Throttle lever of a child's pistol-grip transmitter: pull for one direction, push for the other. Datum: pivot axis; x forward, y up, z from the back of the case, mm.
- Turns 15° each way on a fixed post that tapers from 5.6 across at z 24.2 to 5.3 at z 6.8.
- Leaves the case through a slot at y −9.5: x −9.5 to 6.6, z 7.3 to 17.1.
- The grip's front edge runs from (−19.5, −8.5) to (−22.9, −39.5).
- Carries a bronze wiper, 8 wide, on a face at z 10.5, with a 2.2 screw at (0, 10.2).
- A centring spring coils round the pivot from z 13.1. Its two legs run up at x ±5.8, 1 mm thick, and must be pushed at y 10.2. A fixed tab of the case stands between them from y 16.5 to 18.5.
- From z 16.8 up, a sleeve of the case, 10.5 inside, surrounds the pivot.
- One finger works it both ways. A rough child may push or pull with 50 N.
- 100,000 a year.

A finger that pulls and pushes needs a closed ring. Its opening is 20 × 22 mm, centred 33.5 mm below the pivot, which keeps the force low against the spring.

Rough use shaped the stops. When pulled, a round heel beside the ring lands on the grip at full travel, so a squeeze goes into the grip and hardly bends the stem. When pushed, the stem meets the slot's front edge and has to carry the bending: 50 N × 24 mm = 1,200 N·mm. Two edge ribs, 2.1 × 8.8 mm and about 6 mm apart, take it at roughly 13 MPa, which is easy for ABS.

Above the pivot a paddle carries the wiper underneath. A tab on top fits between the spring's legs, so it pushes one leg in either direction, and the spring brings it home. The long hub keeps the ring from wobbling; its bore tapers with the post, from 5.8 mm at z 24 to 5.5 mm at z 7. Parted along its middle, the whole lever moulds without slides.

CAD program (FreeCAD, mm):

```python
"""Trigger."""

import FreeCAD as App
import Part
from FreeCAD import Vector
from math import atan2, hypot, radians, tan

DRAFT = 1
FINE_DRAFT = 0.5  # ribs, bosses and bores
BOSS = 5.6
BOARD_T = 1.6
TX_WALL = 1.8
HEAD_Z = 26
TX_BOARD_Z = 5.2
TX_BOARD_TOP = TX_BOARD_Z + BOARD_T
PADDLE_Z = (10.5, 12.5)
PADDLE_L = 14.3
PADDLE_W = 6.5
POST_Y = 10.2
HUB_D = 10
POST_TOP = 18.9
TRIGGER_STEM = 3.65
COIL_R = 5.8
COIL_WIRE = 1
RING_AT, RING = (3.5, -33.5), (24, 26)  # the trigger's finger ring, from its pivot
WIPER_BASE = 6.4


def polygon(*corners):
    """Through corners (x, y) or (x, y, radius)."""
    points = [Vector(c[0], c[1], 0) for c in corners]
    hand = 1 if sum(a.cross(b).z for a, b in zip(points, points[1:] + points[:1])) > 0 else -1

    def wire(z, grow=0):
        turns = []
        for k, corner in enumerate(corners):
            come = (points[k] - points[k - 1]).normalize()
            go = (points[(k + 1) % len(points)] - points[k]).normalize()
            tip = points[k] + Vector(0, 0, z) + (come + go).cross(Vector(0, 0, hand)) * (grow / (1 + come.dot(go)))
            bend = atan2(come.cross(go).z, come.dot(go))
            radius = max(corner[2] + (grow if bend * hand > 0 else -grow), 0.3) if corner[2:] and corner[2] else 0
            leg = radius * tan(abs(bend) / 2)
            middle = tip + (go - come).normalize() * (hypot(leg, radius) - radius) if radius else tip
            turns.append((tip - come * leg, middle, tip + go * leg, radius))
        edges = []
        for (start, middle, end, radius), after in zip(turns, turns[1:] + turns[:1]):
            if radius:
                edges.append(Part.Arc(start, middle, end).toShape())
            edges.append(Part.LineSegment(end, after[0]).toShape())
        return Part.Wire(edges)
    return wire


def rect(x0, x1, y0, y1, radius=0):
    return polygon((x0, y0, radius), (x1, y0, radius), (x1, y1, radius), (x0, y1, radius))


def bar(a, b, width):
    a, b = Vector(a[0], a[1], 0), Vector(b[0], b[1], 0)
    side = (b - a).normalize().cross(Vector(0, 0, width / 2))
    return polygon(*[(p.x, p.y) for p in (a + side, b + side, b - side, a - side)])


def pad(shape, z0, z1, draft=DRAFT, grow=0):
    """The outline at z0, extruded to z1 and narrowing on the way."""
    first = shape(z0, grow)
    if not draft:
        return Part.Face(first).extrude(Vector(0, 0, z1 - z0))
    return Part.makeLoft([first, shape(z1, grow - abs(z1 - z0) * tan(radians(draft)))], True, True)


def boss(spot, d, z0, z1, draft=FINE_DRAFT):
    """Round post, d across at z0 and narrowing toward z1."""
    high = abs(z1 - z0)
    foot, tip = d / 2, d / 2 - high * tan(radians(draft))
    low_r, high_r = (foot, tip) if z1 > z0 else (tip, foot)
    return Part.makeCone(low_r, high_r, high, Vector(spot[0], spot[1], min(z0, z1)))


TRIGGER_Z = (7.8, 16.6)
TRIGGER_HEEL = (-11.5, -35.2, 1.7)
TRIGGER_HUB = (TX_BOARD_TOP + 0.2, HEAD_Z - TX_WALL - 0.25)


def paddle():
    """The arm, along +y: the wiper is screwed under it, and its tab lies between the spring's legs."""
    low, high = PADDLE_Z
    arm = pad(rect(-PADDLE_W, PADDLE_W, -4, PADDLE_L, 1), high, low, 0)
    half = COIL_R - COIL_WIRE / 2
    arm = arm.fuse(pad(rect(-half, half, POST_Y - 0.9, POST_Y + 0.9, 0.6), high, POST_TOP, FINE_DRAFT))
    arm = arm.fuse(boss((0, POST_Y), 4.6, high, POST_TOP))
    arm = arm.cut(boss((0, POST_Y), 1.75, low, low + 7.2))
    arm = arm.fuse(pad(rect(WIPER_BASE / 2 + 0.15, WIPER_BASE / 2 + 2.15, -3, PADDLE_L - 0.3), low, low - 2.8))  # stiffens the arm and keeps the wiper square
    return arm.removeSplitter()


(x, y), (wide, high), middle = RING_AT, RING, PADDLE_Z[1]
ring = rect(x - wide / 2, x + wide / 2, y - high / 2, y + high / 2, 10.5)

trigger = paddle()
trigger = trigger.fuse(pad(polygon((-4, -2), (-4.9, -13.5), (-12, -22), (-12, y - 3, 1), (x - 8, y - 3), (x + 1, y + high / 2 - 1), (3.5, -12), (4, -2)), middle, PADDLE_Z[0], 0))  # web
for z, hub in zip(TRIGGER_Z, TRIGGER_HUB):
    trigger = trigger.fuse(pad(ring, middle, z))
    for a, b in (((-3.5, -7), (-4, -14.2)), ((-3.8, -13.8), (-11.1, -22.4)), ((-10.9, -21.8), (-10.9, y - 2.6)),
                 ((TRIGGER_STEM - 1.05, -7), (TRIGGER_STEM - 1.05, -12)), ((2.5, -11.6), (x, y + high / 2 - 1))):
        trigger = trigger.fuse(pad(bar(a, b, 2.1), middle, z))  # edge ribs
    trigger = trigger.fuse(boss((0, 0), HUB_D, middle, hub))
    heel = boss(TRIGGER_HEEL[:2], 2 * TRIGGER_HEEL[2], middle, z, DRAFT)
    heel.rotate(Vector(TRIGGER_HEEL[0], TRIGGER_HEEL[1], 0), Vector(0, 0, 1), 90)  # keeps the cone's seam inside the rib
    trigger = trigger.fuse(heel).removeSplitter()
trigger = trigger.fuse(pad(polygon((-4.2, -2), (-4.6, -9), (3.7, -9), (4.2, -2)), middle, TRIGGER_Z[0])).removeSplitter()  # neck
for z in TRIGGER_Z:
    trigger = trigger.cut(pad(ring, z, middle, grow=-2))

# pivot bore, with a lead-in chamfer at its mouth
bottom, top = TRIGGER_HUB
lead = 0.3
trigger = trigger.cut(boss((0, 0), BOSS + 0.2, top, bottom))
trigger = trigger.cut(boss((0, 0), BOSS + 0.2 + 2 * lead, top, top - lead - 0.2, 45))

result = trigger.removeSplitter()
Part.show(result)
```
